This disc turns a shaft's rotation into the 25 mm stroke of a shutter, whose follower is made for a disc 50.4 mm across. It is turned by a finished bronze hub, 11.4 mm in diameter and 7.7 mm long, with six flutes 0.6 mm deep. The hub's ends are clamped between two turning 13.6 mm washers with 780 N, and that clamping must never reach this part. Measured from the hub's outer end, the follower runs at a height of 3.75 mm. It pushes with 80 N along the throw at the ends of the stroke and with up to 72 N across it in a jam, when the hub passes on 0.9 N m. Dry indoor air; 30,000 pieces a year.

A 25 mm stroke takes a throw of 12.5 mm. The disc is nylon, 50.4 mm across and 3.5 mm thick, centred on the follower's height, and it is moulded over the hub so that no joint has to be made.

The disc alone would grip less than half of the hub's length. Collars of 13.4 mm on both faces extend the grip to 7.4 mm and leave 1 mm of nylon round the hub. In a jam each flute carries 0.9/0.0054/6 = 28 N, and 28/(0.6 x 7.4) = about 6 MPa on the nylon.

Both collars stop 0.15 mm short of the hub's ends, so the washers clamp bronze only and the nylon cannot creep under the 780 N.

The gate is in the middle of the disc, which lets the rim fill evenly and stay round and clean. The sprue is drilled off into a 3 mm dimple, below the surface. Rim and collars have 1 degree of draft.

CAD program (build123d, mm):

```python
"""Cam. Moulded over the clutch hub, whose axis is z. The disc's outer face is z = 0, and the hub's outer end is at z = -2."""

from build123d import *

LEAD_IN = 0.3
DRAFT = 1
CAM_D = 50.4
CAM_T = 3.5
CAM_Z = 10.2
THROW = 12.5
CAM_HUB_D, CAM_HUB_LOW = 13.4, 2
CAM_HUB_HIGH, DIMPLE_D, DIMPLE_DEPTH = 2.2, 3, 0.9
CAM_FOOT_Z = CAM_Z - CAM_HUB_LOW
CAM_TOP_Z = CAM_Z + CAM_T + CAM_HUB_HIGH
CLUTCH_D = 11.4
CLUTCH_PROUD = 0.15
CLUTCH_FLUTES, CLUTCH_FLUTE_R, CLUTCH_FLUTE_DEPTH = 6, 1, 0.6


def edges_at(builder, z):
    """The edges that lie flat at height z."""
    return [e for e in builder.edges() if all(abs(e.position_at(u).Z - z) < 1e-4 for u in (0, 0.3, 0.6, 1))]


def sharp_corners(builder):
    """The vertices of a sketch at which its outline kinks."""
    corners = []
    for vertex in builder.vertices():
        a, b = [e.tangent_at(u) for e in builder.edges() for u in (0, 1) if (e.position_at(u) - Vector(vertex)).length < 1e-4]
        if a.cross(b).length > 0.01:
            corners.append(vertex)
    return corners


def clutch_outline():
    with BuildSketch() as outline:
        Circle(CLUTCH_D / 2)
        with PolarLocations(CLUTCH_D / 2 + CLUTCH_FLUTE_R - CLUTCH_FLUTE_DEPTH, CLUTCH_FLUTES):
            Circle(CLUTCH_FLUTE_R, mode=Mode.SUBTRACT)
        fillet(sharp_corners(outline), LEAD_IN)
    return outline.sketch


with BuildPart() as cam:
    with BuildSketch():
        with Locations((THROW, 0)):
            Circle(CAM_D / 2)
    extrude(amount=CAM_T, taper=DRAFT)
    fillet(edges_at(cam, CAM_T), LEAD_IN)
    for face, height in ((Plane.XY.offset(CAM_T), CAM_HUB_HIGH), (-Plane.XY, CAM_HUB_LOW)):
        with BuildSketch(face):
            Circle(CAM_HUB_D / 2)
        extrude(amount=height - CLUTCH_PROUD, taper=DRAFT)
    fillet([min(edges_at(cam, z), key=lambda e: e.length) for z in (0, CAM_T)], LEAD_IN)
    with Locations((THROW, 0, CAM_T - DIMPLE_DEPTH / 2)):  # dimple where the sprue is drilled off
        Cone(0, DIMPLE_D / 2, DIMPLE_DEPTH, mode=Mode.SUBTRACT)
    extrude(clutch_outline(), CAM_TOP_Z - CAM_FOOT_Z, both=True, mode=Mode.SUBTRACT)

result = cam.part
```
